For the upper arm of a humanoid we need the front half of a slim, screwless-looking cover, 300 a year.

The origin is the shoulder's sideways axis, which points forward and back, where it crosses the arm's line. Forward is y, up is z. A 72 mm drive lies along that axis and ends at y = 33; the fork that holds it has its inner face at y = 35 and, with its cover, a round end of 41 mm radius about the axis. The arm swings 140 degrees outward and 22 inward in it. A second 72 mm drive hangs in the arm's line from z = −133 to −193. The plate that carries it is 75 mm across and lies from z = −129 to −136. The elbow's cover, 82 mm across, turns under yours from z = −193 down.

Two hexagon pillars with 4 mm M3 studs end at y = 31, in the arm's middle, at z = −72 and −112; screws from behind will pull on them. The rear half meets yours at y = 0. It must survive bumps against racking.

Bumps and a good surface at 300 a year point to PC-ABS, moulded in an aluminium tool and painted. The shell is 2 mm thick and opens straight forward with 1 degree of draft.

Round the hanging drive it is about 82 to 86 mm across, which leaves roughly 3 mm inside, or 2 mm at the drive's plate, and lines up with the elbow's cover. It ends at z = −191, 2 mm above that. Toward the shoulder it flattens to y = 34, so it passes the fork with 1 mm to spare, and its top closes as a drum of 41 mm radius round the axis. The drum's end has a round opening of about 38 mm radius, because the drive reaches almost to the fork and leaves no room for a wall. It is drawn down to 42 mm below the axis to match the rear half's, where the ring that carries the drive reaches 41 mm down.

Two bosses meet the pillars at y = 31. They are only 7 to 9 mm long and hold heat-set M3 inserts, so no screw shows in front and the wall hardly sinks over them.

CAD program (CadQuery, mm):

```python
"""Upper arm cover front. The origin is the brief's, but forward is -x here, not y; up is z."""

import math
import cadquery as cq

INSERT = (4, 4)  # M3 heat-set inserts: diameter, length
HOUSING_D = 72  # of the joint module
SPINE = (19, 31)
ARM_POSTS = [(0, -72), (0, -112)]
WALL = 2
SEAM = 0.15
DRAFT = 1
PILLAR = 50  # M3 hexagon pillars between a frame and a deep cover
UPPER_ARM_SKIN = ((-191, -41, 41, -41, 41, 2), (-115, -42, 42, -43, 43, 2.1), (-72, -40, 40, -42, 42, 2.4), (-42, -34, 34, -41, 41, 4), (0, -34, 34, -41, 41, 8))


def polar(radius, angle):
    return radius * math.cos(math.radians(angle)), radius * math.sin(math.radians(angle))


def barrel(rows):
    """Closes the top row as a drum about x, with the same fullness at its rim."""
    z, x0, x1, _, radius, n = rows[-1]
    more = []
    for angle in (18, 36, 52, 65, 75, 83):
        rise, half = math.sin(math.radians(angle)), radius * math.cos(math.radians(angle))
        inset = (x1 - x0) / 2 * (1 - (1 - rise**n) ** (1 / n))
        more.append((z + radius * rise, x0 + inset, x1 - inset, -half, half, n - (n - 3) * rise**2))
    return (*rows, *more)


def even(rows):
    """Rows at even steps, on curves that pass through the given ones and never overshoot them."""
    steps = [math.hypot(b[0] - a[0], max(abs(v - u) for u, v in zip(a[1:5], b[1:5]))) for a, b in zip(rows, rows[1:])]
    rates = [[(v - u) / h for u, v in zip(a, b)] for a, b, h in zip(rows, rows[1:], steps)]
    slopes = [rates[0], *([2 * p * q / (p + q) if p * q > 0 else 0 for p, q in zip(a, b)] for a, b in zip(rates, rates[1:])), rates[-1]]
    run = [sum(steps[:k]) for k in range(len(steps) + 1)]
    out, count = [], min(2 * len(rows) + 2, 24)
    for i in range(count):
        s = i * run[-1] / (count - 1)
        k = min(sum(r <= s for r in run), len(steps)) - 1
        t, h = (s - run[k]) / steps[k], steps[k]
        out.append([(1 + 2 * t) * (1 - t) ** 2 * a + t * (1 - t) ** 2 * h * p + t * t * (3 - 2 * t) * b + t * t * (t - 1) * h * q
                    for a, b, p, q in zip(rows[k], rows[k + 1], slopes[k], slopes[k + 1])])
    return out


def girth(z, x0, x1, y0, y1, n, count=32):
    """Points round one row. They start at a rear corner, where no seam runs."""
    points = []
    for k in range(count):
        c, s = polar(1, 45 + 360 * k / count)
        reach = (abs(c) ** n + abs(s) ** n) ** (-1 / n)
        points.append(cq.Vector((x0 + x1) / 2 + (x1 - x0) / 2 * reach * c, reach * s * (y1 if s > 0 else -y0), z))
    return points


def drafted(p, row, low, high):
    y0, y1 = row[3:5]
    lean = -p.x * math.tan(math.radians(DRAFT))
    return p - cq.Vector(0, (2 * p.y - y0 - y1) / (y1 - y0), (2 * p.z - low - high) / (high - low)) * lean


def skin(rows, depth=0):
    """The smooth solid through the rows, or the room that lies a depth under it, which runs out at the bottom. It tapers along a mould's pull."""
    steps = even(rows)
    low, high = rows[0][0], rows[-1][0]
    grid = rings = [girth(*row) for row in steps]
    if depth:
        rings = [[p - (ring[(j + 1) % len(ring)] - ring[j - 1]).cross(grid[min(i + 1, len(grid) - 1)][j] - grid[max(i - 1, 0)][j]).normalized() * depth
                  for j, p in enumerate(ring)] for i, ring in enumerate(grid)]
        for end, z in ((0, low - 0.5), (-1, high - depth)):
            rings[end] = [cq.Vector(p.x, p.y, z) for p in rings[end]]
    rings = [[drafted(p, row, low, high) for p in ring] for ring, row in zip(rings, steps)]
    wires = [cq.Wire.assembleEdges([cq.Edge.makeSpline(ring, periodic=True, parameters=list(range(len(ring) + 1)))]) for ring in rings]
    return cq.Workplane(obj=cq.Solid.makeLoft(wires))


def cones(points, d, start, end, angle):
    length = abs(end - start)
    return cq.Workplane(obj=cq.Compound.makeCompound([
        cq.Solid.makeCone(d / 2, d / 2 + length * math.tan(math.radians(angle)), length, cq.Vector(start, y, z), cq.Vector(-1, 0, 0))
        for y, z in points
    ]))


def insert_bosses(points, foot):
    """Cored bosses for M3 heat-set inserts, in a cover that shows no screws."""
    floor, end = foot - (INSERT[1] + 1), foot - 70
    holes = cq.Workplane("YZ", origin=(foot, 0, 0)).pushPoints(points).circle(INSERT[0] / 2).extrude(floor - foot)
    return cones(points, 7, foot, end, 0.6).cut(holes).cut(cones(points, INSERT[0], floor, end, -0.6))


def arm_ring(x, margin):
    """The band round the opening in the drum's end, which reaches further down than up."""
    r0, r1, drop = HOUSING_D / 2 + 1 + margin, HOUSING_D / 2 - 1 + margin, 6
    s = (r1 - r0) / drop
    c = math.sqrt(1 - s**2)
    return (
        cq.Workplane("YZ", origin=(x, 0, 0))
        .moveTo(r0 * c, r0 * s)
        .threePointArc((0, r0), (-r0 * c, r0 * s))
        .lineTo(-r1 * c, r1 * s - drop)
        .threePointArc((0, -r1 - drop), (r1 * c, r1 * s - drop))
        .close()
        .val()
    )


UPPER_ARM_ROWS = barrel(UPPER_ARM_SKIN)

front = cq.Workplane("YZ", origin=(-SEAM, 0, 0)).rect(1200, 1200).extrude(-600)
outer = skin(UPPER_ARM_ROWS).intersect(front)
room = skin(UPPER_ARM_ROWS, WALL).cut(insert_bosses(ARM_POSTS, SPINE[0] - PILLAR))

# the opening widens from start to end
start, end = -15, -50
wider = (start - end) * math.tan(math.radians(DRAFT))
opening = cq.Workplane(obj=cq.Solid.makeLoft([arm_ring(start, 0.5), arm_ring(end, 0.5 + wider)], True))

result = outer.cut(room).cut(opening)
```
